Please design the lid over the dirt basket of a pool cleaner. The pump also blows out through it. Datum: x from the middle, y to the rear from the front axle, z up from under the tracks.

- Top and outline continue the shell's styled surface.
- Deck below: z 234.5 at y 0, falling 4.6° to the rear. Its 263 × 120 opening sees 5 kPa of suction.
- Hinge: 3 mm pins at y 311.5, z 216, fixed in shell lugs 4.6 wide at the pin, at x ±21.2, ±32 and ±42.8. Opens 100°.
- Outlet tube: 70 mm, at y 114, up to z 254 on its axis, its top sloping 6.5° down to the rear; it stays on the deck.
- Latch paddle: 103 wide, y 50 to 68.5, on 3 mm pins at y 60.5, z 237.5, knurled to 3.24 mm at their outer ends. Its hooks, at x ±23, catch the deck's edge at y 59.5. Two 4.6 mm springs stand under it at x ±40, y 66.3, with feet at z 232.3.
- Basket handle: top at z 226, x ±57, y 209 to 225. Hold it down.

Sun, chlorinated water; 20,000 a year.

Suction pulls the lid down with 5 kPa × 263 × 120 mm = 158 N over the deck's opening alone, and it lies in the sun. It is an ASA moulding with a 2.5 mm skin, open below; side pins in the mould form the hinge and latch holes.

Four lugs at x ±26.6 and ±37.4 fit between the shell's and turn on the pins in 3.3 mm bores. From each a rib about 2 mm thick runs forward under the skin, thickened to about 5 mm near the hinge to lead the load in. The ribs' lower edge, at z 227, stands 1 mm over the basket's handle and keeps the basket from rising.

The outlet is a raised eight-sided collar. Its 71.6 mm hole leaves about 0.7 mm round the tube, which stays behind when the lid opens.

The latch lies in a tray 104 mm wide. Two pegs locate its springs, and the tray's floor is open ahead of y 59.3 for the hooks. The latch pins' 3.24 mm knurls sit tight in 3.04 mm holes.

The part in FreeCAD (millimetres):

```python
"""Lid. The dark lid with the raised outlet."""

import math
import FreeCAD as App
import Part
from FreeCAD import Vector

WALL = 2.5
RIB = 1.6
DRAFT = 1.0  # degrees, on walls
FINE = 0.6  # degrees, on ribs, bosses and bores
SEAM = 0.3  # gap between neighbouring mouldings
SIDES = (1, -1)
SHELL_RINGS = (
    [(45, -67, 112), (100, -67, 112), (136, -66, 112), (160, -54, 112), (169, -16, 112), (169, 60, 112), (167, 160, 112), (164, 262, 112), (163, 328, 112), (125, 346, 112), (45, 347, 112)],
    [(45, -49, 166), (100, -48.5, 166), (135, -47, 166), (156, -35, 166), (165, 0, 160), (165, 60, 148), (164, 160, 140), (162, 258, 140), (161, 322, 140), (123, 339, 140), (45, 340, 140)],
    [(45, -23, 211), (95, -23, 211), (125, -19, 211), (148, -5, 209), (158, 24, 202), (160.5, 70, 189), (161, 160, 170), (160, 252, 165), (158, 314, 165), (120, 331, 165), (45, 332, 165)],  # the crease over the wings
    [(45, 3, 254), (74, 3, 254), (94, 9, 254), (110, 26, 254), (126, 56, 254), (144, 98, 254), (152, 160, 254), (146, 215, 254), (139, 263, 254), (105, 280, 254), (45, 281, 254)],
)
CROWN_X = (30, 72, 94, 122, 146, 180)
CROWN_ROWS = {  # y: heights of the top at CROWN_X
    -30: (234, 234, 232.5, 231.5, 230, 225), 10: (238, 238, 237, 236, 234, 226), 50: (243.5, 243.5, 242.5, 240, 230.5, 220), 90: (246, 246, 243.5, 242, 231.5, 215),
    130: (244, 244, 238, 236, 231, 215), 170: (241, 242, 233, 230, 227, 212), 210: (238, 240, 229, 227, 224, 209), 250: (234, 236, 224, 224, 220, 206),
    290: (221, 221, 220.5, 220, 215, 203), 330: (210, 210, 210, 209, 207, 199)}
DECK_Z, DECK_SLOPE = 234.5, 4.6  # the flat deck under the lid: height at y = 0, degrees down to the rear
LID_PLAN = [(73, 52, 6), (126, 84, 30), (185, 116), (185, 380)]  # x, y, radius
LATCH_Y = 60.5
LATCH_Z = 237.5
LATCH_X = 51.5
PADDLE_Y = (50, 68.5)
CATCH_Y, TRAY_Z = 59.5, (230.3, 232.3)  # the deck's edge that the hooks hold; floor of the latch's tray
SPRING_X = 40
SPRING_Y = 66.3
HINGE_X = 32
HINGE_Y = 311.5
HINGE_Z = 216
KNUCKLE = 5.4
PIN_D = 3
PIN_SEAT = 3.04
PIN_PLAY = 0.3
PUMP_Y, OUTLET_D = 114, 70
OUTLET_TOP, OUTLET_TILT = 254.5, 6.5  # height at the pump's axis, degrees down to the rear
OUTLET_PLAN = [(27, -38.5, 8), (43, -12, 14), (43, 12, 14), (24, 39, 8)]  # about the pump's axis
BASKET, BASKET_Y, BASKET_Z, BASKET_WALL = (244, 104, 178), 217, 25, 2  # at its floor
GRIP_H = 21

XY = App.Placement()
SIDE = App.Placement(Vector(0, 0, 0), App.Rotation(Vector(1, 1, 1), 120))  # u = y, v = z, heights run along +x
DECK = App.Placement(Vector(0, 0, DECK_Z), App.Rotation(Vector(1, 0, 0), -DECK_SLOPE))


def tan(degrees):
    return math.tan(math.radians(degrees))


def both(half):
    """A symmetric outline from its right half."""
    return [*half, *[(-p[0], *p[1:]) for p in reversed(half)]]


def oblong(u0, u1, v0, v1, r=0.0):
    return [(u0, v0, r), (u1, v0, r), (u1, v1, r), (u0, v1, r)]


def outline(corners, inset=0.0):
    """A closed wire through corners (u, v) or (u, v, radius), moved inward by inset."""
    if sum(a[0] * b[1] - a[1] * b[0] for a, b in zip(corners, [*corners[1:], corners[0]])) < 0:
        corners = corners[::-1]
    arcs = []
    for a, p, b in zip([corners[-1], *corners], corners, [*corners[1:], corners[0]]):
        u = Vector(p[0] - a[0], p[1] - a[1], 0).normalize()
        v = Vector(b[0] - p[0], b[1] - p[1], 0).normalize()
        turn = math.atan2(u.cross(v).z, u.dot(v))
        inward = Vector(-(u + v).y, (u + v).x, 0).normalize() * (1 / math.cos(turn / 2))
        corner = Vector(p[0], p[1], 0) + inward * inset
        r = max(p[2] - math.copysign(1, turn) * inset, 0.3) if len(p) > 2 and p[2] else 0
        reach = r * abs(math.tan(turn / 2))
        arcs.append((corner - u * reach, corner + inward * (math.copysign(r, turn) * (1 - math.cos(turn / 2))), corner + v * reach))
    edges = []
    for arc, following in zip(arcs, [*arcs[1:], arcs[0]]):
        if (arc[0] - arc[2]).Length > 1e-6:
            edges.append(Part.Arc(*arc).toShape())
        edges.append(Part.LineSegment(arc[2], following[0]).toShape())
    return Part.Wire(edges)


def prism(corners, start, end, draft=0.0, inset=0.0, on=XY):
    """The outline drawn from height start to end above a plane, narrowing on its way by the draft."""
    first = outline(corners, inset).translated(Vector(0, 0, start))
    if draft:
        last = outline(corners, inset + abs(end - start) * tan(draft)).translated(Vector(0, 0, end))
        solid = Part.makeLoft([first, last], True, True)
    else:
        solid = Part.Face(first).extrude(Vector(0, 0, end - start))
    return solid.transformed(on.toMatrix())


def peg(d, start, end, at=(0, 0), draft=FINE, on=XY):
    """A boss or core pin of diameter d at height start, narrowing towards end by the draft."""
    base, way, length = Vector(at[0], at[1], start), Vector(0, 0, end - start), abs(end - start)
    if draft:
        solid = Part.makeCone(d / 2, d / 2 - length * tan(draft), length, base, way)
    else:
        solid = Part.makeCylinder(d / 2, length, base, way)
    return solid.transformed(on.toMatrix())


def rib(a, b, start, end, thick=RIB, draft=FINE, on=XY):
    """A drafted rib from point a to point b, as thick as given at its root."""
    across = Vector(a[1] - b[1], b[0] - a[0], 0).normalize() * (thick / 2)
    return prism([(p[0] + s * across.x, p[1] + s * across.y) for p, s in ((a, -1), (b, -1), (b, 1), (a, 1))], start, end, draft, on=on)


def deck_z(y):
    return DECK_Z - y * tan(DECK_SLOPE)


def spline(poles):
    """A clamped cubic B-spline edge with evenly spaced knots."""
    spans = len(poles) - 3
    curve = Part.BSplineCurve()
    curve.buildFromPolesMultsKnots(poles, [4] + [1] * (spans - 1) + [4], [float(i) for i in range(spans + 1)], False, 3)
    return curve.toShape()


def ring(points, inset=0.0, lift=0.0):
    half = [(0, *points[0][1:]), *points, (0, *points[-1][1:])]
    moved = []
    for a, p, b in zip(half, half[1:], half[2:]):
        way = Vector(p[0] - a[0], p[1] - a[1], 0).normalize() + Vector(b[0] - p[0], b[1] - p[1], 0).normalize()
        moved.append(Vector(*p) + Vector(-way.y, way.x, 0).normalize() * inset + Vector(0, 0, lift))
    moved = [Vector(0, moved[0].y, moved[0].z), *moved, Vector(0, moved[-1].y, moved[-1].z)]
    return Part.Wire([spline(moved), spline([Vector(-p.x, p.y, p.z) for p in reversed(moved)])])


def white_skin(inset=0.0):
    """Front, wings, flanks and rear of the shell: it flows up to the crease and runs straight above it."""
    rings = [ring(points, inset, -0.3 * inset) for points in SHELL_RINGS]
    lower = Part.makeLoft(rings[:3], False, False, False, 8)
    upper = Part.makeLoft(rings[2:], False, True)
    skin = Part.Compound([*lower.Faces, *upper.Faces, Part.Face(rings[0]), Part.Face(rings[-1])])
    skin.sewShape()
    solid = Part.Solid(skin.Shells[0])
    if not solid.isValid():
        solid.fix(1e-7, 1e-7, 1e-7)
    return solid


def crown(inset=0.0):
    """All that lies under the top: deck, shoulders and the hump of the lid."""
    sections = []
    for y, heights in CROWN_ROWS.items():
        line = [Vector(x, y, z - inset) for x, z in both(list(zip(CROWN_X, heights))[::-1])]
        sections.append(Part.Wire([spline(line)]))
    return Part.makeLoft(sections, False, False, False, 8).Faces[0].extrude(Vector(0, 0, -130))


def upper_body(inset=0.0):
    """Shell and lid as one."""
    return white_skin(inset).cut(prism(oblong(-175, 175, -29, 329), 190, 270).cut(crown(inset)))


def bay(grow=0.0, floor=None, flare=6):
    """The room of the lid, above the deck."""
    return prism(both(LID_PLAN), -grow if floor is None else floor, 50, -flare, -grow, on=DECK)


OUTLET = App.Placement(Vector(0, PUMP_Y, OUTLET_TOP), App.Rotation(Vector(1, 0, 0), -OUTLET_TILT))


def outlet_body(inset=0.0):
    """The raised collar of the outlet, running down into the lid."""
    spread = [(x * 1.52, y * 1.1 if y < 0 else y * 1.45, r + 6) for x, y, r in OUTLET_PLAN]
    top = outline(both(OUTLET_PLAN), 0.8 * inset).translated(Vector(0, 0, -inset))
    foot = outline(both(spread), 0.8 * inset).translated(Vector(0, 0, -17 - inset))
    return Part.makeLoft([top, foot], True, True).transformed(OUTLET.toMatrix())


def within(body, shapes):
    """What lies of the shapes inside a body: bosses and ribs that grow out of a curved wall."""
    return [solid for shape in shapes for solid in shape.common(body).Solids]


LID_KNUCKLES = [s * (HINGE_X + k * KNUCKLE) for s in SIDES for k in (-1, 1)]


def hinge_hole(d, s):
    """For the pin on side s."""
    return peg(d, s * (HINGE_X - 3 * KNUCKLE), s * (HINGE_X + 3 * KNUCKLE), (HINGE_Y, HINGE_Z), 0, SIDE)


def lid_body(inset=0.0):
    """The lid with its outlet as a solid; with an inset it runs on below the deck."""
    room = bay(-SEAM - 0.85 * inset, -1, 3) if inset else bay(-SEAM)
    return upper_body(inset).common(room).fuse(outlet_body(inset))


def tray(grow=0.0):
    """The recess in the lid's front edge that the latch lies in."""
    return prism(oblong(-LATCH_X - 0.6, LATCH_X + 0.6, 40, PADDLE_Y[1] + 2.2), TRAY_Z[0] if grow else TRAY_Z[1], 256, -DRAFT, -grow)


def latch_holes(s):
    """For the pin on side s: its seat, and the way to it through the lid's front wall."""
    return [peg(PIN_SEAT, s * (LATCH_X - 1), s * (LATCH_X + 8), (LATCH_Y, LATCH_Z), 0, SIDE), peg(4, s * (LATCH_X + 8), s * 100, (LATCH_Y, LATCH_Z), -FINE, SIDE)]


LID_LUG = [(-10, -4.7), (0, -5.5), (5.1, -5.7), (11.9, 0), (3, 7.4, 6), (-34, 9.4), (-34, 2)]  # about the hinge; the tail stops on the shell's back

lid = lid_body()
for x in LID_KNUCKLES:
    lug = prism([(HINGE_Y + p[0], HINGE_Z + p[1], *p[2:]) for p in LID_LUG], x - KNUCKLE, x + KNUCKLE, on=SIDE)
    lid = lid.fuse(lug.common(rib((x, 270), (x, 330), HINGE_Z - 7, 230, KNUCKLE + 0.1)))
lid = lid.cut(lid_body(WALL))
mid_wall = lid_body(WALL / 2)
lid = lid.fuse(within(mid_wall, [tray(2)]))
for s in SIDES:  # the cheeks that carry the latch's pins
    side = prism([(47, TRAY_Z[0] + 1), (66, TRAY_Z[0]), (66, 242.6), (50, 242.6, 7)], s * LATCH_X, s * (LATCH_X + 8), on=SIDE)
    lid = lid.fuse(side.common(rib((s * (LATCH_X + 2.6), 40), (s * (LATCH_X + 2.6), 70), 229, 245, 4.2, 0)))
lid = lid.cut([tray(), prism(oblong(-LATCH_X - 0.6, LATCH_X + 0.6, 40, CATCH_Y - 0.2), 225, 235)])
lid = lid.fuse([peg(3, TRAY_Z[1] - 1, TRAY_Z[1] + 3.5, (s * SPRING_X, SPRING_Y), 3) for s in SIDES])
grip = BASKET_Z + BASKET[2] + BASKET_WALL + GRIP_H + 1  # a rib runs on from each knuckle, and keeps the basket's handle down
spine = prism([(160, 246), (180, grip), (BASKET_Y + 11, grip), (255, deck_z(255) + 0.6), (HINGE_Y - 6, deck_z(HINGE_Y - 6) + 0.6), (HINGE_Y - 6, 246)], -60, 60, on=SIDE)
spines = within(spine, [rib((x, 150), (x, HINGE_Y), 208, 247, RIB, -FINE) for x in LID_KNUCKLES])
roots = within(spine, [rib((x, HINGE_Y - 36), (x, HINGE_Y), 208, 247, KNUCKLE - 0.6, -FINE) for x in LID_KNUCKLES])  # the knuckles run on under the skin
lid = lid.fuse(within(mid_wall, spines))
lid = lid.fuse(within(mid_wall, roots)).removeSplitter()
lid = lid.cut(peg(OUTLET_D + 1.6, 235, 265, (0, PUMP_Y)))  # swings clear of the outlet tube
for s in SIDES:
    lid = lid.cut([*latch_holes(s), hinge_hole(PIN_D + PIN_PLAY, s)])

result = lid.removeSplitter()
Part.show(result)
```
